A drone's battery pack, up to 210 g, is strapped onto a flat aluminium deck. Design what goes between them, so that the pack neither slides nor rubs on metal.

Datum: deck centreline, y rearward. From y = -27 to 23 the deck's edge is 9.7 mm from the centreline at its narrowest, near y = -2, and a little over 10 mm towards both ends. Near the front the deck has two windows, rounded triangles with corners at (±1.2, -29.2), (±7.4, -25.8) and (±1.2, -24). Screw heads, 3.5 mm across and 1.2 mm high, stand on the deck at (±8, -31.8) and (±9, 28.7). The pack lies over them and mustn't touch them. In a hard landing it presses with 21 N.

The part stays on the deck when the pack is changed. It is used outdoors in dry weather, 0 to 40 °C. Quantity: 1,000 a year.

Rubber gives the friction, and self-adhesive sheet stays on the deck when the pack comes off. The heads are 1.2 mm high, so a 2 mm pad holds the pack 0.8 mm clear of them. Spread over roughly 1,000 mm², 21 N is only 0.02 MPa and hardly compresses the rubber.

The pad is 58 mm long and about 20 mm wide. Its sides follow the deck's waist and stay just inside the edge, so the strap doesn't catch them. The rear corners are cut off at a slant and pass the rear screw heads with 0.9 mm to spare. All corners are rounded, as sharp ones peel first. The front edge reaches up to 2.6 mm over the deck's two windows and has nothing to stick to there. That is only some 14 mm² of the roughly 1,000, and the edge is held between the windows and on both sides of them. The outline is one closed curve without holes, so a simple steel-rule die cuts it in one stroke.

CAD program (FreeCAD, mm):

```python
"""Battery pad."""

import math
import FreeCAD as App
import Part
from FreeCAD import Vector

PAD_T = 2
PAD_EDGE = [(0, -27.6, 4), (10, -23.6, 3), (9, -2, 200), (10.2, 23, 4), (4, 30.7, 2)]


def outline(corners):
    """A face through corners (x, y, radius), each rounded by its radius."""
    turns = []
    for before, (x, y, r), after in zip(corners[-1:] + corners[:-1], corners, corners[1:] + corners[:1]):
        p = Vector(x, y, 0)
        a = (Vector(before[0], before[1], 0) - p).normalize()
        b = (Vector(after[0], after[1], 0) - p).normalize()
        half = a.getAngle(b) / 2
        middle = p + (a + b).normalize() * (r / math.sin(half) - r)
        turns.append((p + a * (r / math.tan(half)), middle, p + b * (r / math.tan(half))))
    edges = []
    for (start, middle, end), following in zip(turns, turns[1:] + turns[:1]):
        edges.append(Part.Arc(start, middle, end).toShape())
        edges.append(Part.LineSegment(end, following[0]).toShape())
    return Part.Face(Part.Wire(edges))


def flipped(corners):
    return [(-x, y, r) for x, y, r in reversed(corners)]


def whole(half):
    """Both halves of an outline that is symmetric about x = 0."""
    return half + [c for c in flipped(half) if c[0]]


pad = outline(whole(PAD_EDGE)).extrude(Vector(0, 0, PAD_T))

result = pad
Part.show(result)
```
